- Visible case round the torsion spring that closes a prosthetic hand.
- Datum: the lower frame plate's upper face, on the spring's axis. The upper plate lies 20 mm above.
- A clamping post, 10.5 mm across and 18.8 mm tall, stands inside on this part. Its M4 stud passes down through part and plate. The post, not the case, must set the plates' spacing.
- Spring: coil 17 mm outside, wire 2.6 mm.
- Measured from x, the fixed leg leaves at -33°; before it is hooked it lies near +8°. The moving leg swings from -22° to +13°.
- Keep within 20.5 mm diameter: the clamp bars that hold the frame to the wrist stand 10.3 mm from the axis.
- No load but the post's clamping force.
- Handled daily, damp; 60 a year.

Since the case is in sight and handled, I turn it from brass, which needs no coating and bores cleanly to a thin wall.

The outside is 20 mm and the bore 18.2 mm. That leaves a 0.9 mm wall and 0.6 mm of air round the coil. The 1.2 mm floor makes up the difference between the 18.8 mm post and the 20 mm plate gap, and the post clamps it down. A 4.2 mm hole passes the stud. The wall is 19.9 mm high overall, 0.1 mm short of the upper plate, so the clamping force runs through the post.

One side is milled away from 5 mm off the axis. This opens about 60° either way from x, well beyond both legs' positions, including the slack one, with wire width to spare. The remaining two-thirds of the wall still covers the coil.

CAD program (CadQuery, mm):

```python
"""Spring barrel."""

import cadquery as cq

LEAD_IN = 0.3
SLIP = 0.1
LOWER_Z = -6
TOP_Z = 14
BARREL_D = 20
BARREL_BORE = 18.2
BARREL_FLOOR = 1.2
BARREL_SLOT = 18
BARREL_SLOT_X = 5
BARREL_H = TOP_Z - LOWER_Z - SLIP
BARREL_HOLE = 4.2

barrel = (
    cq.Workplane("XY")
    .circle(BARREL_D / 2)
    .extrude(BARREL_H)
    .faces("<Z")
    .edges()
    .chamfer(LEAD_IN)
    .faces(">Z")
    .workplane()
    .hole(BARREL_BORE, BARREL_H - BARREL_FLOOR)
    .faces(">Z")
    .edges(cq.selectors.RadiusNthSelector(0))
    .chamfer(LEAD_IN)
    .faces(">Z")
    .workplane()
    .hole(BARREL_HOLE)
)

# way for the spring's legs
slot = (
    cq.Workplane("XY", origin=(BARREL_SLOT_X, 0, 0))
    .box(BARREL_D - BARREL_SLOT_X, BARREL_SLOT, BARREL_H, centered=(False, True, False))
)

result = barrel.cut(slot)
```
